Two half-round ABS covers, 250 mm in outside radius and 3 mm thick, close the upper part of a delivery robot's drum from 298 to 410.5 mm above the floor. At each side they leave an upright gap of 5 mm, and each may shift by 1.5 mm before its screws are tightened. The gap should look like a dark line, and nobody should be able to see or poke through it. Just below 298 mm a bumper moves by 2.5 mm and mustn't be touched; above the covers, from 440.2 to 445 mm, a fixed plate reaches to a radius of 235 mm.

Closing the gap from behind keeps the outside smooth and makes a plain dark line of it. A strip of black ABS, 2 mm thick and 20 mm wide, is cut by laser and bent hot to the covers' inside radius of 247 mm.

It is cemented to one cover only, which leaves the other free to shift. In the middle position it laps 7.5 mm behind each. If both covers move 1.5 mm apart, 4.5 mm still lies behind the free edge, so the gap stays shut.

The strip is exactly as high as the covers, 112.5 mm. Going lower would bring it into the way of the bumper. Inside it reaches to a radius of 245 mm, and its upper edge stays 29.7 mm below the fixed plate. ABS on ABS takes solvent cement, so there are no screws to see.

The model, in CadQuery:

```python
"""Seam strip."""

import math
import cadquery as cq

DRUM_R = 250
SHELL_T = 3
INNER_R = DRUM_R - SHELL_T
BAND_Z1 = 298
RING_Z0 = 412
RING_SEAM = 1.5
UPPER_TOP = RING_Z0 - RING_SEAM
STRIP_W, STRIP_T = 20, 2  # dark strip behind the upper seams


def polar(r, angle):
    return r * math.cos(math.radians(angle)), r * math.sin(math.radians(angle))


STRIP_ANGLE = math.degrees(STRIP_W / INNER_R)
STRIP_Z0, STRIP_Z1 = BAND_Z1, UPPER_TOP

strip = (
    cq.Workplane("XY", origin=(0, 0, STRIP_Z0))
    .moveTo(*polar(INNER_R - STRIP_T, -STRIP_ANGLE / 2))
    .lineTo(*polar(INNER_R, -STRIP_ANGLE / 2))
    .threePointArc((INNER_R, 0), polar(INNER_R, STRIP_ANGLE / 2))
    .lineTo(*polar(INNER_R - STRIP_T, STRIP_ANGLE / 2))
    .threePointArc((INNER_R - STRIP_T, 0), polar(INNER_R - STRIP_T, -STRIP_ANGLE / 2))
    .close()
    .extrude(STRIP_Z1 - STRIP_Z0)
)

result = strip
```
